Joint between a leg and a skid on a spraying drone, 400 a year. The datum is the skid's axis, at the middle of its length.

The skid is a carbon tube, 20 mm outside and 562 mm long, that runs straight through and stays for good. Foam sleeves on it start 16 mm either side of the middle; they are 30 mm across and must touch the ground before your part does. The leg is a carbon tube, 25 mm outside and 23 inside, square to the skid. It leans 25° from upright, with its top toward the drone. It ends 13.9 mm from the skid's axis, with a notch there 3.1 mm wide and 6 deep, on the side that faces away from the drone, square to the skid. A broken leg has to be changed with hand tools, and the new one must come out at the same angle without measuring.

The worst landing puts 235 N on the skid's end, 284 mm out. Expect mud and chemicals.

That landing twists the joint with 235 N x 284 mm = 67 N m, so I want metal and a long grip on the leg. As the leg leans 25°, 60 N m of that bends it and 28 N m tries to turn it in its grip. The tee is milled from 6061-T6 rectangular bar and anodised.

The skid is bonded in a 20.1 mm eye, 31.75 mm long, which just fits between the foam sleeves. The eye's outside is 25 mm, so it stays 2.5 mm above the ground the foam stands on. The leg can't be bonded, since it has to come out. It goes 40 mm into a slit sleeve that two M3 screws pinch; over about two thirds of that depth, the 60 N m become a pair of forces of some 2.3 kN. Friction has to hold the 28 N m, as the leg's 1 mm wall is too thin to take them at the notch. Tightened to 0.9 N m, the screws pull about 1.5 kN each, and at a friction of 0.15 the sleeve holds π x 0.15 x 3 kN x 25 mm = 35 N m. That is only a quarter in hand, so set them with a torque key whenever a leg is changed. Between the two bores 3.8 mm of metal is left.

A hole near the sleeve's floor takes a 3 mm dowel pin, which enters the leg's notch and sets the angle. The eye widens smoothly into the sleeve.

The model, in build123d:

```python
"""Skid tee. The skid passes along y and is bonded in; the leg stands along x, keyed and clamped."""

import math
from build123d import *

CLEAR = {2.5: 2.9, 3: 3.4, 4: 4.5, 5: 5.5, 6: 6.6}  # ISO 273 medium
LEAD_IN = 0.5
LOWER_Z = 565  # height over the ground at which the leg's axis meets the drone's hub
SLEEVE_WALL = 2
CLAMP_PLAY = 0.1  # on tubes ground to h9
LUG_H, LUG_W, LUG_R = 9, 14, 2  # beyond the bore
PINCH_UP = 4.5
PINCH_SEAT = 7
PINCH_BORE_D = 6.35
SLIT_W = 2.4
KEY_D = 3
KEY_PRESS = 0.02
KEY_AT = 3
ARM_D = 30
LEG_D = 25
SPLAY = 25
LEG_FLOOR = 10
LEG_L = 583
SKID_D = 20
FOAM_D = 30
SKID_Z = FOAM_D / 2
LEG_REACH = (LOWER_Z - SKID_Z) / math.cos(math.radians(SPLAY))
TEE_W, TEE_D, TEE_END = 31.75, 25, 54  # a landing of 2 g on the skid's end puts 67 N m and 65 MPa on it
TEE_SLIT_END, TEE_PINCH, SKID_BOND = 21, (32, 46), 0.1
TEE_FLOOR = LEG_REACH - LEG_FLOOR - LEG_L
UP = (Align.CENTER, Align.CENTER, Align.MIN)
DOWN = (Align.CENTER, Align.CENTER, Align.MAX)


def polar(radius, angle):
    return radius * math.cos(math.radians(angle)), radius * math.sin(math.radians(angle))


def sleeve_outline(tube):
    """Section of a slit sleeve, with its lug upward."""
    radius, corner = tube / 2 + SLEEVE_WALL, (LUG_W / 2, tube / 2 + LUG_H)
    flank = polar(radius, math.degrees(math.atan2(corner[1], corner[0]) - math.acos(radius / math.hypot(*corner))))
    with BuildSketch() as outline:
        with BuildLine():
            Polyline(flank, corner, (-corner[0], corner[1]), (-flank[0], flank[1]))
            ThreePointArc((-flank[0], flank[1]), (0, -radius), flank)
        make_face()
        fillet(outline.vertices().group_by(Axis.Y)[-1], LUG_R)
    return outline.sketch


def clamp_cutter(tube, floor, mouth, slit_end, stations):
    """Bore, slit and pinch screw holes of a sleeve along +x, with its lug upward."""
    radius, height = (tube + CLAMP_PLAY) / 2, tube / 2 + PINCH_UP
    with BuildPart() as cutter:
        with BuildSketch():
            Polygon((floor, 0), (mouth, 0), (mouth, radius + LEAD_IN), (mouth - LEAD_IN, radius), (floor, radius), align=None)
        revolve(axis=Axis.X)
        with BuildSketch(Plane.XY.offset(tube / 2 - 3)):
            with Locations((mouth, 0)):
                SlotOverall(2 * (mouth - slit_end), SLIT_W)
        extrude(amount=LUG_H + 4)
        for x in stations:
            with Locations(Plane((x, 0, height), z_dir=(0, 1, 0))):
                Cylinder(3 / 2, tube, align=DOWN)
                Cylinder(CLEAR[3] / 2, PINCH_SEAT, align=UP)
                with Locations((0, 0, PINCH_SEAT)):
                    Cylinder(PINCH_BORE_D / 2, tube / 2, align=UP)
    return cutter.part


def key_hole(floor):
    """For the pin that clocks a tube along +x; it stands upward."""
    with BuildPart() as hole:
        with Locations((floor + KEY_AT, 0, 0)):
            Cylinder((KEY_D - KEY_PRESS) / 2, ARM_D, align=UP)
    return hole.part


def tee_outline():
    """Side outline of the tee's eye, which widens to the section of its sleeve."""
    r = TEE_D / 2
    corners = [(r, LEG_D / 2 + LUG_H), (r, -LEG_D / 2 - SLEEVE_WALL)]
    flanks = [polar(r, 2 * math.degrees(math.atan2(z, x))) for x, z in corners]
    with BuildSketch() as outline:
        with BuildLine():
            Polyline(flanks[1], corners[1], corners[0], flanks[0])
            ThreePointArc(flanks[0], (-r, 0), flanks[1])
        make_face()
    return outline.sketch


with BuildPart() as tee:
    extrude(Plane.XZ * tee_outline(), TEE_W / 2, both=True)
    extrude(Plane.YZ.offset(TEE_D / 2) * sleeve_outline(LEG_D), TEE_END - TEE_D / 2, dir=(1, 0, 0))
    add(clamp_cutter(LEG_D, TEE_FLOOR, TEE_END, TEE_SLIT_END, TEE_PINCH), mode=Mode.SUBTRACT)
    add(key_hole(TEE_FLOOR), mode=Mode.SUBTRACT)
    with Locations(Plane.XZ.reverse().offset(TEE_W / 2)):
        CounterSinkHole((SKID_D + SKID_BOND) / 2, (SKID_D + SKID_BOND) / 2 + LEAD_IN, counter_sink_angle=90)

result = tee.part
```
